Each leg of a six-legged robot swings about a vertical servo. This level piece joins the servo to the leg's other parts. Datum: the hip axis, at the face that the servo's ears touch from below; u outward, v forward.

- Servo: case 22.8 × 12.2 mm, passing up through the piece, with its output on the axis and its longer end outward. Ear holes for M2 at u = −8.6 and 19.2.
- An upright link plate, 3 mm thick, hangs below at v = 12. It has 7 mm wide tabs at u = 2 and 18, and takes M3 screws at u = −7 and 11.
- An upright stirrup hangs across the leg at u = 0 and takes an M3 screw at v = −12.5.
- The body plate above lies 12.5 mm over the datum.
- The foot's sweep leaves room out to u = 29.
- Load: 3.9 N upward from the foot, in line with v = −0.5, arriving through the link plate.
- 18,000 a year from a sheet-cutting shop; low-cost spare, indoor use.

Everything here meets one flat plane, so a laser-cut plate of 3 mm acrylic takes all of it at once: servo window, tab slots and screw holes. It is 38.5 × 34 mm, from u = −13 to 25.5, with the corners cut off by 4.5 mm.

The window is 23.3 × 12.7 mm, 0.5 mm larger than the case. The ear holes open into it as one slot. Tab slots of 7.25 × 3.25 mm locate the link plate, and the M3 screws only have to pull it up. That keeps the threads in steel nuts and out of the acrylic, which matters for a piece that pupils rebuild.

Between window and tab slots 4 mm remain, and 3.4 mm outside them. The foot's 3.9 N acts 12.5 mm from the link plate, which makes some 49 N mm. Along the row of slots and holes 17.6 mm of material is left, so the stress is 49 / 26.4 = 1.9 MPa.

CAD program (OpenSCAD, mm):

```openscad
// Hip plate. About the hip axis: x outward, y to the front. z = 0 is the middle of its thickness, 1.5 above the datum.

$fn = 96;

T = 3;  // cast acrylic, all plates
PLAY = 0.25;  // tab in its slot; the sheet is bought to 3 +-0.15
M2_HOLE = 2.2;
M3_HOLE = 3.2;
SERVO_L = 22.8;
SERVO_W = 12.2;
SERVO_END = 6.1;  // output's axis from the nearer end
SERVO_MID = SERVO_L / 2 - SERVO_END;
EAR_PITCH = 27.8;
SERVO_WINDOW = [SERVO_L + 0.5, SERVO_W + 0.5];
HIP_INNER = -13;
HIP_OUTER = 25.5;
HIP_W = 34;
HIP_CORNER = 4.5;
LINK_V = 12;
LINK_TABS = [2, 18];
LINK_TAB_L = 7;
LINK_SCREWS = [-7, 11];
STIRRUP_SCREW = -12.5;

module octagon(width, height, corner) {
    hull() {
        square([width - 2 * corner, height], center = true);
        square([width, height - 2 * corner], center = true);
    }
}

// Window for a servo whose output lies at the origin; the ear holes open into it.
module servo_seat() {
    translate([SERVO_MID, 0]) {
        square(SERVO_WINDOW, center = true);
        hull()
            for (side = [-1, 1])
                translate([side * EAR_PITCH / 2, 0])
                    circle(d = M2_HOLE);
    }
}

module plate() {
    linear_extrude(height = T, center = true)
        difference() {
            translate([(HIP_INNER + HIP_OUTER) / 2, 0])
                octagon(HIP_OUTER - HIP_INNER, HIP_W, HIP_CORNER);
            servo_seat();
            for (u = LINK_TABS)
                translate([u, LINK_V])
                    square([LINK_TAB_L + PLAY, T + PLAY], center = true);
            for (u = LINK_SCREWS)
                translate([u, LINK_V])
                    circle(d = M3_HOLE);
            translate([0, STIRRUP_SCREW])
                circle(d = M3_HOLE);
        }
}

plate();
```
